A hand lever charges a breaker's closing spring through ratchet wheels. One pawl drives and one holds; both are the same piece. Datum: the wheel's axis, with the engaged tooth face on the x axis.

- Wheel: pitched for 24 teeth, of which three in a row are left out, so that the lever swings free once the spring is charged. 6 mm thick, radius 26 mm at the root and 30 at the tip, corners rounded to 0.5 mm. The loaded faces are radial.
- The pawl pushes the tooth toward +y.
- Pivot stud: 5.95 mm across, 38 mm from the axis and 40° behind the tooth face, with 6.4 mm between its shoulders.
- A return spring pulls toward +y with 6 N on a 4 mm post, 12 mm from the pivot toward +x.
- Worst load: someone heaves on the lever, 1.3 kN at the tooth.
- It drops in at every tooth, for life, with one greasing.

We need 6,000 a year.

The pawl works as a strut between pivot and tooth. With the pivot at x = 29.1 mm and the tooth face centred on 28 mm, the push passes about 1 mm inside the pivot, so load draws the pawl in and doesn't throw it out.

Its end face lies on the tooth's radial face and reaches to 0.1 mm off the root. The rounded corners of nose and tooth leave 2.2 mm of flat contact: 1.3 kN on 2.2 x 6 mm is about 100 MPa, which hardened faces bear easily. Behind the nose the belly rises to clear the tip of the next tooth by about 0.4 mm. The spring's 6 N at 12 mm press the nose in with some 3 N.

The profile is flat, as thick as the wheel, 6 mm, which leaves 0.4 mm of end play on the stud. So it is fine-blanked from 16MnCr5, which gives a square working edge, then drilled and case hardened against wear on nose and pivot. The 6 mm pivot bore is ground after hardening. The corners where the spring's ear leaves the body have a radius of 0.5 mm, so that they don't crack in the quench. The belly's two inside corners, at the top of its rise behind the nose and where it meets the round of the pivot, have the same 0.5 mm: left sharp, they could crack too, and the strut's 1.3 kN passes them. The radius behind the nose fills its corner by only 0.03 mm, and leaves the 0.4 mm to the next tooth as they are.

The part in build123d (millimetres):

```python
"""Pawl. Its outline is given from the wheel's axis, but the piece's origin lies on the pivot, at one face."""

import math
from functools import cache
from build123d import *

def polar(centre, radius, angle):
    return (centre[0] + radius * math.cos(math.radians(angle)), centre[1] + radius * math.sin(math.radians(angle)))


def heading(a, b):
    return math.degrees(math.atan2(b[1] - a[1], b[0] - a[0]))


def corners(points):
    """Each corner of an outline: its place, its radius, the heading into it and the turn that it makes."""
    for before, here, after in zip([points[-1], *points], points, [*points[1:], points[0]]):
        way = heading(before, here)
        yield here[:2], here[2] if len(here) > 2 else 0, way, (heading(here, after) - way + 180) % 360 - 180


SIDES = (-1, 1)
ORIGIN = (0, 0)
TOOTH_ROOT = 26
TOOTH_R = 0.5
WHEEL_T = 6
PAWL_R, PAWL_SPAN, PAWL_EAR = 38, 40, 12
PAWL_PIVOT = polar(ORIGIN, PAWL_R, -PAWL_SPAN)
POST_D = 4
EAR_R = 4.5
STUD_JOURNAL = 6
CUT = Mode.SUBTRACT
RIGHT = (1, 0, 0)
UP = (0, 0, 1)


def outline(points):
    """A face through corners (u, v) or (u, v, radius)."""
    if sum(turn for *_, turn in corners(points)) < 0:
        points = points[::-1]
    runs = []
    for at, r, way, turn in corners(points):
        half = math.radians(abs(turn) / 2)
        crown = polar(at, r / math.cos(half) - r, way + turn / 2 + math.copysign(90, turn))
        runs.append([polar(at, -r * math.tan(half), way), crown, polar(at, r * math.tan(half), way + turn)] if r else [at])
    edges = []
    for run, following in zip(runs, [*runs[1:], runs[0]]):
        edges += [Edge.make_three_point_arc(*run)] if len(run) > 1 else []
        edges += [Edge.make_line(run[-1], following[0])] if math.dist(run[-1], following[0]) > 1e-6 else []
    return Face(Wire(edges))


def about(centre, height=0):
    """The sketch plane on which centre falls on the piece's origin."""
    return Plane(origin=(-centre[0], -centre[1], height), x_dir=RIGHT, z_dir=UP)


def shape(points, mode=Mode.ADD):
    add(outline(points), mode=mode)


def discs(d, *centres, mode=Mode.ADD):
    with Locations(*centres):
        Circle(d / 2, mode=mode)


def holes(d, *centres):
    discs(d, *centres, mode=CUT)


def limb(a, da, b, db=None, mode=Mode.ADD):
    """Two round ends and their common tangents: a lever's arm, or a slot."""
    db, way = db or da, heading(a, b)
    lean = math.degrees(math.acos((da - db) / 2 / math.dist(a, b)))
    a0, a1, b0, b1 = [polar(c, d / 2, way + s * lean) for c, d in ((a, da), (b, db)) for s in SIDES]
    add(Face(Wire([Edge.make_line(a0, b0), Edge.make_three_point_arc(b0, polar(b, db / 2, way), b1), Edge.make_line(b1, a1),
                   Edge.make_three_point_arc(a1, polar(a, -da / 2, way), a0)])), mode=mode)


@cache
def make_pawl():
    ear = polar(PAWL_PIVOT, PAWL_EAR, 0)
    with BuildPart() as pawl:
        with BuildSketch(about(PAWL_PIVOT)) as blank:
            shape([(TOOTH_ROOT + 0.1, 0, TOOTH_R), (29.6, -8, TOOTH_R), (25.5, -21), (35, -23), (36, -10, 6), (32.5, 0)])
            discs(13, PAWL_PIVOT)
            limb(PAWL_PIVOT, 6.5, ear, 2 * EAR_R)
            fillet(blank.vertices().sort_by_distance(PAWL_PIVOT)[:3], TOOTH_R)  # the ear's two inside corners, and the belly's at the pivot
            holes(STUD_JOURNAL, PAWL_PIVOT)
            holes(POST_D, ear)
        extrude(amount=WHEEL_T)
    return pawl.part


result = make_pawl()
```
